A glue head with a heater block at up to 150 °C hangs on a robot's vertical slide, and this plate joins them and should keep the heat from the slide; the head weighs up to 30 N, centred near its barrel's axis. From that axis (x) and the block's top (z), the block fixes in front through a 3 mm insulating spacer (M4, x ±25, z −10.5), a barrel holder above it (M4, x ±25, z 168.5), two socket brackets (M3, x ±66.5, z 78.5) and, on the plate's back beside the slide, an air union (M3, x 54, z 69.5). The slide's flat face lies 35 mm behind the axis, with M4 threads at x ±30 and 4 mm dowels at x 0, both at z 16 and 88; its screws must be reachable past the 55 mm barrel, and 300 plates are needed a year.

An aluminium plate would carry heat straight into the slide's bearings. Phenolic laminate conducts several hundred times less, and the spacer keeps it off the hottest face. But behind the block the plate's back stands in air, which takes only about 1 kW/m²; that drops 10 °C across the 3 mm spacer, so the plate's lower end runs near 140 °C. Common paper and cotton grades stand about 120 °C for long, so the sheet must be a glass-fabric phenolic rated for at least 150 °C. I mill it from 5 mm sheet.

The load is small: 30 N at 35 mm is about 1 N m, which the fixings of block and holder, 179 mm apart, take as 6 N of push and pull. The body is 70 mm wide; wings reach 142 mm only between z 65 and 92, where the sockets hang.

Block and holder are screwed from behind, with heads sunk 2.2 mm so that the plate lies flat on the slide. The slide's screws enter from the front. At x ±30 they lie just outside the barrel's 27.5 mm radius, so a key passes and the head comes off complete. Two 4.02 mm dowel holes bring it back to the same place. Four more 4.5 mm holes lie between the slide's screws.

The model, in FreeCAD:

```python
"""Back plate."""

import FreeCAD as App
import Part
from FreeCAD import Vector

CLEAR = {3: 3.4, 4: 4.5, 5: 5.5, 6: 6.6}
SUNK = {3: 6.72, 4: 8.96, 5: 11.2}  # heads of ISO 10642
SLIP = 0.02
PLATE_Y, PLATE_T, PLATE_HALF, PLATE_Z, WING_HALF, WING_Z = 30, 5, 35, (-16, 170), 71, (65, 92)
PLATE_SCREW_X, PLATE_SCREW_ZS, PLATE_PITCH = 30, (16, 88), 20  # a key passes the barrel, so that the head comes off as one
MOUNT_X, BLOCK_SCREW_Z, UNION_SCREW = 25, -10.5, (54, 69.5)
HOLDER_Z = (165, 174)
BRACKET_SCREW_X = 66.5
BACK = Vector(0, 1, 0)
FRONT = Vector(0, -1, 0)
BOTH = (-1, 1)


def holes(points, way, d, depth, countersink=None):
    """Drilled from the points along way."""
    tools = []
    for p in points:
        tools.append(Part.makeCylinder(d / 2, depth, Vector(*p), way))
        if countersink:
            tools.append(Part.makeCone(countersink / 2, d / 2, (countersink - d) / 2, Vector(*p), way))
    return tools


def mirrored(half):
    """A section that is symmetric about its second axis, from its right half."""
    return half + [(-x, z) for x, z in half[::-1] if x]


def along_y(corners, y0, y1):
    """Extrudes a polygon in x and z."""
    points = [Vector(x, y0, z) for x, z in corners]
    face = Part.Face(Part.makePolygon(points + points[:1]))
    return face.extrude(BACK * (y1 - y0))


SLIDE_SCREWS = [(s * PLATE_SCREW_X, PLATE_Y, z) for z in PLATE_SCREW_ZS for s in BOTH]
PLATE_BACK = PLATE_Y + PLATE_T
WING_MID = sum(WING_Z) / 2
HEATER_SCREWS = [(s * MOUNT_X, PLATE_BACK, BLOCK_SCREW_Z) for s in BOTH]
HOLDER_MID = sum(HOLDER_Z) / 2
HOLDER_SCREWS = [(s * MOUNT_X, PLATE_BACK, HOLDER_MID - 1) for s in BOTH]

plate = along_y(mirrored([(PLATE_HALF, PLATE_Z[0]), (PLATE_HALF, WING_Z[0]), (WING_HALF, WING_Z[0]), (WING_HALF, WING_Z[1]), (PLATE_HALF, WING_Z[1]), (PLATE_HALF, PLATE_Z[1] + 4)]), PLATE_Y, PLATE_BACK)

# inner corners between the plate and its wings
corners = [
    e for e in plate.Edges
    if abs(abs(e.CenterOfMass.x) - PLATE_HALF) < 1e-4
    and any(abs(e.CenterOfMass.z - z) < 1e-4 for z in WING_Z)
]
plate = plate.makeFillet(3.5, corners)

tools = holes(SLIDE_SCREWS + [(s * PLATE_SCREW_X, PLATE_Y, PLATE_SCREW_ZS[0] + k * PLATE_PITCH) for s in BOTH for k in (1, 2)], BACK, CLEAR[4], PLATE_T)
tools += holes([(0, PLATE_BACK, z) for z in PLATE_SCREW_ZS], FRONT, 4 + SLIP, PLATE_T)
tools += holes(HEATER_SCREWS + HOLDER_SCREWS, FRONT, CLEAR[4], PLATE_T, countersink=SUNK[4])
tools += holes([(s * BRACKET_SCREW_X, PLATE_Y, WING_MID) for s in BOTH] + [(UNION_SCREW[0], PLATE_Y, UNION_SCREW[1])], BACK, CLEAR[3], PLATE_T)

result = plate.cut(tools).removeSplitter()
Part.show(result)
```
